Body of a combat robot's driven wheel, which also passes drive by belt to the wheel in front. Six are made a year.

Datum: the outer face of the hub's flange; outward is positive, mm.
- Hub: flange 22 mm in diameter, from -8 to 0; spigot 10 mm in diameter, to 4; three M3 threads on a 16 mm circle, for cap screws put in from outside.
- Gearmotor shaft: 6 mm, ends at 10.5.
- Screw heads on the chassis reach -8.85.
- Belt: HTD 3M, 4 mm wide, from -5.5 to -1.5. The front wheel's pulley has 34 teeth and must turn at the same speed.
- Rubber tyre: 45 mm outside, from 1 to 29, moulded onto this part. It must not creep round.
- Torque 0.55 N m, and hard landings.
- As light as possible.

Pulley, rim and hub seat in one piece leave nothing to work loose. Sintered PA12 prints the teeth and the hollows together.

The 34-tooth pulley fits round the hub: between its grooves and the 22.6 mm pocket there is still 3.3 mm of nylon. A 1 mm flange guides the belt on the inside, and the wider rim does so on the outside.

A 4 mm web takes the three screws. Outside it, a 25 mm throat clears their heads and the shaft's end, and widens to 29.5 mm at the face.

The rim is 39.4 mm in diameter and 1.8 mm thick, or 1.2 mm under the key slots, and is carried by six ribs. The pockets between them open into the throat, so the powder can be blown out. Ten slots, 2.5 mm wide and 0.6 mm deep, key the rubber against turning. They stop 1.8 mm short of the tyre's edges, which also keeps it from sliding off.

The part in CadQuery (millimetres):

```python
"""Rear core. Z points outward and is the distance from the robot's middle: the outer face of the hub's flange is at z = 90.5."""

import cadquery as cq
import math

PLAY = 0.3  # beside a printed face
CLEAR = {3: 3.4, 4: 4.5, 5: 5.5}
BELT_PITCH = 3
PITCH_LINE = 0.38  # above the pulley's rim
TOOTH_SINK = 0.35
GROOVE_D, GROOVE_FLARE = 1.9, 0.27
CORE_D = 39.4
REAR_TYRE_Y = (91.5, 119.5)
KEYS, KEY_W, KEY_DEPTH = 10, 2.5, 0.6  # slots that key the cast tread
WHEEL_TEETH = 34
WHEEL_PULLEY_R = WHEEL_TEETH * BELT_PITCH / (2 * math.pi) - PITCH_LINE
CORE_Y, WHEEL_FLANGE_T, WHEEL_FLANGE_D = 83.5, 1, 34.4
RIM_Y = 89.5
CORE_WALL = 1.8
REAR_MOUTH = (29.5, 25, 7)
REAR_HUB_Y, REAR_HUB_D, REAR_HUB_T = 82.5, 22, 8
REAR_SPIGOT_D = 10
REAR_SPIGOT_L = 4
REAR_SCREW_R = 8
REAR_WEB_Y = (REAR_HUB_Y + REAR_HUB_T, REAR_HUB_Y + REAR_HUB_T + REAR_SPIGOT_L)


def toothed(radius, teeth, start, height):
    """An HTD 3M pulley, with grooves that open outward."""
    r = GROOVE_D / 2
    groove = (
        cq.Workplane("XY")
        .moveTo(0, r)
        .threePointArc((-r, 0), (0, -r))
        .lineTo(1, -r - GROOVE_FLARE)
        .lineTo(1, r + GROOVE_FLARE)
        .close()
        .val()
    )
    grooves = (
        cq.Workplane("XY")
        .polarArray(radius - TOOTH_SINK, start, 360, teeth)
        .eachpoint(lambda loc: groove.moved(loc), True)
        .extrude(height)
    )
    return cq.Workplane("XY").circle(radius).extrude(height).cut(grooves)


def core_blank(tyre_y):
    """Flange, toothed pulley and rim. The key slots stop short of the outer face."""
    flange = cq.Workplane("XY", origin=(0, 0, CORE_Y)).circle(WHEEL_FLANGE_D / 2).extrude(WHEEL_FLANGE_T)
    pulley = toothed(WHEEL_PULLEY_R, WHEEL_TEETH, 90, RIM_Y - CORE_Y - WHEEL_FLANGE_T)
    return flange.union(pulley.translate((0, 0, CORE_Y + WHEEL_FLANGE_T))).union(rim_blank(tyre_y))


def rim_blank(tyre_y):
    slots = (
        cq.Workplane("XY", origin=(0, 0, tyre_y[0] + CORE_WALL))
        .polarArray(CORE_D / 2, 0, 360, KEYS)
        .rect(2 * KEY_DEPTH, KEY_W)
        .extrude(tyre_y[1] - tyre_y[0] - 2 * CORE_WALL)
    )
    return cq.Workplane("XY", origin=(0, 0, RIM_Y)).circle(CORE_D / 2).extrude(tyre_y[1] - RIM_Y).cut(slots)


face, (mouth, throat, depth) = REAR_TYRE_Y[1], REAR_MOUTH
pocket, spigot, room = REAR_HUB_D / 2 + PLAY, (REAR_SPIGOT_D + PLAY) / 2, CORE_D / 2 - CORE_WALL

bore = (
    cq.Workplane("XZ")
    .polyline([
        (0, CORE_Y), (pocket + 0.5, CORE_Y), (pocket, CORE_Y + 0.5), (pocket, REAR_WEB_Y[0]),
        (spigot + 0.5, REAR_WEB_Y[0]), (spigot, REAR_WEB_Y[0] + 0.5), (spigot, REAR_WEB_Y[1]),
        (throat / 2, REAR_WEB_Y[1]), (throat / 2, face - depth), (mouth / 2, face), (0, face),
    ])
    .close()
    .revolve(360, (0, 0, 0), (0, 1, 0))
)

# Pockets between six ribs, behind the lip
pocket_y = RIM_Y + CORE_WALL + 1
ribs = (
    cq.Workplane("XY", origin=(0, 0, pocket_y))
    .polarArray(throat / 2, 0, 360, 6)
    .rect(throat / 2, CORE_WALL)
    .extrude(face - depth - pocket_y)
)
pockets = (
    cq.Workplane("XY", origin=(0, 0, pocket_y))
    .circle(room)
    .circle(throat / 2 - 0.5)
    .extrude(face - depth - pocket_y)
    .cut(ribs)
)

# the lip is hollow
lip = (
    cq.Workplane("XZ")
    .polyline([
        (throat / 2 + CORE_WALL, face - depth), (room, face - depth),
        (room, face - CORE_WALL), (mouth / 2 + 1, face - CORE_WALL),
    ])
    .close()
    .revolve(360, (0, 0, 0), (0, 1, 0))
)

screws = (
    cq.Workplane("XY", origin=(0, 0, REAR_WEB_Y[0]))
    .polarArray(REAR_SCREW_R, 30, 360, 3)
    .circle(CLEAR[3] / 2)
    .extrude(REAR_SPIGOT_L)
)

result = core_blank(REAR_TYRE_Y).cut(bore).cut(pockets).cut(lip).cut(screws)
```
